A small toy rolls on two driven wheels. Two sliding feet, one under each front toe, carry the rest of its weight. Design that foot.

- The toe's underside is flat, 2.3 mm above the floor and 7.6 mm wide. It is of ABS, and has a blind hole 3.0 mm across and 3.4 mm deep in its middle.
- The foot touches the floor and stays for the life of the toy.
- In use it carries about 0.14 N and slides at up to 125 mm/s, ahead and sideways, on wood, tiles and laminate. When the toy tips forward it carries 0.8 N.
- It must ride over the joints between tiles, and leave no marks.
- 200,000 a year, two for each toy.

The foot slides in every direction, so it is a body of revolution: a dome 6.4 mm across and 2.3 mm high on a stem. The dome's radius is about 3.6 mm, and its edge is 1.9 mm above the floor, so it climbs a tile joint and does not catch on it.

ABS is chosen because it cements to the ABS toe. Its friction is not the lowest, but at 0.14 N the drag is only about 0.14 x 0.35 = 0.05 N.

The stem is 2.92 mm across, which leaves 0.08 mm for cement, and has a chamfered end. It is 2.6 mm long in a hole of 3.4 mm. The free 0.8 mm takes the mark of the mould's gate, which sits on the end of the stem. The sliding face stays smooth, and the shoulder always seats on the toe.

The part in build123d (millimetres):

```python
"""Skid. Its origin is the middle of the shoulder that seats on the toe's underside; z is up, and the floor is at z = -2.3."""

from build123d import *

SOLE_Z = 2.3
SKID_D, SKID_H, SKID_STEM = 6.4, SOLE_Z, (3, 2.6)  # it slides on the floor, and is gated on its stem

with BuildPart() as skid:
    with BuildSketch(Plane.XZ):
        with BuildLine():
            stem = SKID_STEM[0] / 2 - 0.04
            dome = ThreePointArc((0, -SKID_H), (SKID_D * 0.3, -SKID_H * 0.77), (SKID_D / 2, -0.4))
            Polyline(dome @ 1, (SKID_D / 2, 0), (stem, 0), (stem, SKID_STEM[1] - 0.4), (stem - 0.3, SKID_STEM[1]), (0, SKID_STEM[1]), dome @ 0)
        make_face()
    revolve(axis=Axis.Z)

result = skid.part
```
